Body of the slide-out head for a 96-channel pipettor, 300 a year, wiped with ethanol. Datum: array centre, underside. It takes 96 nozzles with 7.03 x 4 mm spigots, 8 x 12 at 9 mm pitch. Above each, a 6.5 mm piston's end travels 4.4 to 41.4 mm up, through a 1 mm cord O-ring under a 110 x 85 mm plate. Four sprung 4 mm stripper pins run at x ±45, y ±38.3. Cams 41 mm long at x ±75, tops 63 mm up, press the head with 420 N against rubber under a floor 65.5 mm up. Tip loading pushes up 1000 N, dropping tips pulls down 500 N. Released, it drops 0.8 mm onto ledges and slides forward between blocks 132.2 mm apart (154.2 mm above the ledges), past a 30 mm ram, its foot 60 mm up. Spring balls at y 42, 52.5 mm up, must hold it to stops at y 47.

One block of aluminium 6061-T6, milled and anodised, is cylinder block and case together, so tip loading crosses no screwed joint on its way up. Its 7 mm reamed bores grip the spigots by 0.03 mm and clear the pistons by 0.25 mm all round. Each O-ring lies in an 8.2 mm gland at the top: 1 mm of cord in a 0.85 mm gap is squeezed 15 %, and 0.8 mm of metal stays between neighbours. The bores end 44 mm up, so the raised piston stays in its ring.

The side flanges are 2.3 mm thick and 153.6 mm across. Each takes 210 N from clamping and up to 250 N more while tips are dropped, on a 9 mm lever: 460 x 9 x 6 / (41 x 2.3²) = 115 MPa. Tip loading passes through the top rim into the floor.

A 32 mm wide notch in the rear wall lets the ram past. Vee notches in the sides sit 0.3 mm ahead of the balls, which so push the head onto its stops.

The model, in CadQuery:

```python
"""Head body. Case and cylinder block in one: 96 reamed bores, each with a bored gland for its O-ring."""

import math
import cadquery as cq

PITCH = {3: 0.5, 4: 0.7, 5: 0.8, 6: 1, 8: 1}
SIDES = (-1, 1)
WELL_PITCH = 9
WELLS = [((i - 5.5) * WELL_PITCH, (j - 3.5) * WELL_PITCH) for j in range(8) for i in range(12)]
FLOOR_Z = 360.5
HEAD_W = 132
HEAD_D = 94
HEAD_H = 65.3
HEAD_R = 3
HEAD_CHAMFER = 1
FLANGE_W, FLANGE_T, SEAT_GAP, HEAD_DROP = 153.6, 2.3, 0.2, 0.8
HEAD_Z = FLOOR_Z - SEAT_GAP - HEAD_H
CAM_DROP = 8.5
CAM_L = 41
CLAMP_L = 32
CAM_Z = FLOOR_Z - CAM_DROP
CLAMPS_Y = [(CLAMP_L - HEAD_D) / 2 + k * (CLAMP_L + CAM_L) for k in (0, 1)]
DETENT_Y = CLAMPS_Y[1]
DETENT_Z = CAM_Z - 4.5
NOTCH_DEPTH, NOTCH_FLANK, NOTCH_L, NOTCH_AHEAD = 1.5, 45, 2, 0.3
NOTCH_Y, NOTCH_Z = DETENT_Y - NOTCH_AHEAD, DETENT_Z + HEAD_DROP / 2 - HEAD_Z
EJECT = 4.5
BORE_D, BORE_L, GLAND_D, GLAND_H = 7, 44, 8.2, 1.3
INNER_L, INNER_W, INNER_R = 110, 85, 6
SEAL_PLATE_T = 3
PINS = [(a * 45, b * 38.3) for a in SIDES for b in SIDES]
PIN_D = 4
PIN_L = BORE_L + SEAL_PLATE_T + EJECT
PIN_HEAD_D = 6
PIN_HEAD_H = 4
SPRING_L = 22
SPRING_SEAT = PIN_L - PIN_HEAD_H - SPRING_L
RAM_W = 30
UP = (0, 0, 1)
SEAL_SCREW_D, SEAL_SCREW_L = 3, 10
SEAL_SCREWS = [(x, s * 38.3) for s in SIDES for x in (-36, 0, 36)]


def slab(w, d, z0, z1, r):
    return cq.Workplane("XY", origin=(0, 0, z0)).rect(w, d).extrude(z1 - z0).edges("|Z").fillet(r)


body = (
    slab(HEAD_W, HEAD_D, 0, HEAD_H - FLANGE_T, HEAD_R)
    .faces("<Z").edges().chamfer(HEAD_CHAMFER)
    .union(slab(FLANGE_W, HEAD_D, HEAD_H - FLANGE_T, HEAD_H, HEAD_R))
    .cut(slab(INNER_L + 1, INNER_W + 1, BORE_L, HEAD_H, INNER_R + 0.5))
)

# lets the ram in
body = body.cut(
    cq.Workplane("XY", origin=(0, HEAD_D / 2, HEAD_H - 6)).rect(RAM_W + 2, 12).extrude(6)
)

# notch for the ball plunger
notch_w = 2 * NOTCH_DEPTH / math.tan(math.radians(NOTCH_FLANK))
for s in SIDES:
    notch = (
        cq.Workplane(cq.Plane((s * HEAD_W / 2, NOTCH_Y, NOTCH_Z), UP, (-s, 0, 0)))
        .slot2D(NOTCH_L + notch_w, notch_w)
        .extrude(NOTCH_DEPTH - 0.02, taper=90 - NOTCH_FLANK)
    )
    body = body.cut(notch)

# Threads that run two pitches past the seal plate screws, with the tap drill two more.
pitch = PITCH[SEAL_SCREW_D]
screw_depth = SEAL_SCREW_L - SEAL_PLATE_T

result = (
    body.copyWorkplane(cq.Workplane("XY", origin=(0, 0, BORE_L)))
    .pushPoints(WELLS)
    .cboreHole(BORE_D, GLAND_D, GLAND_H)
    .pushPoints(PINS)
    .cboreHole(PIN_D + 0.2, PIN_HEAD_D + 0.4, BORE_L - SPRING_SEAT)
    .pushPoints(SEAL_SCREWS)
    .cboreHole(SEAL_SCREW_D - pitch, SEAL_SCREW_D, screw_depth + 2 * pitch, screw_depth + 4 * pitch)
)
```
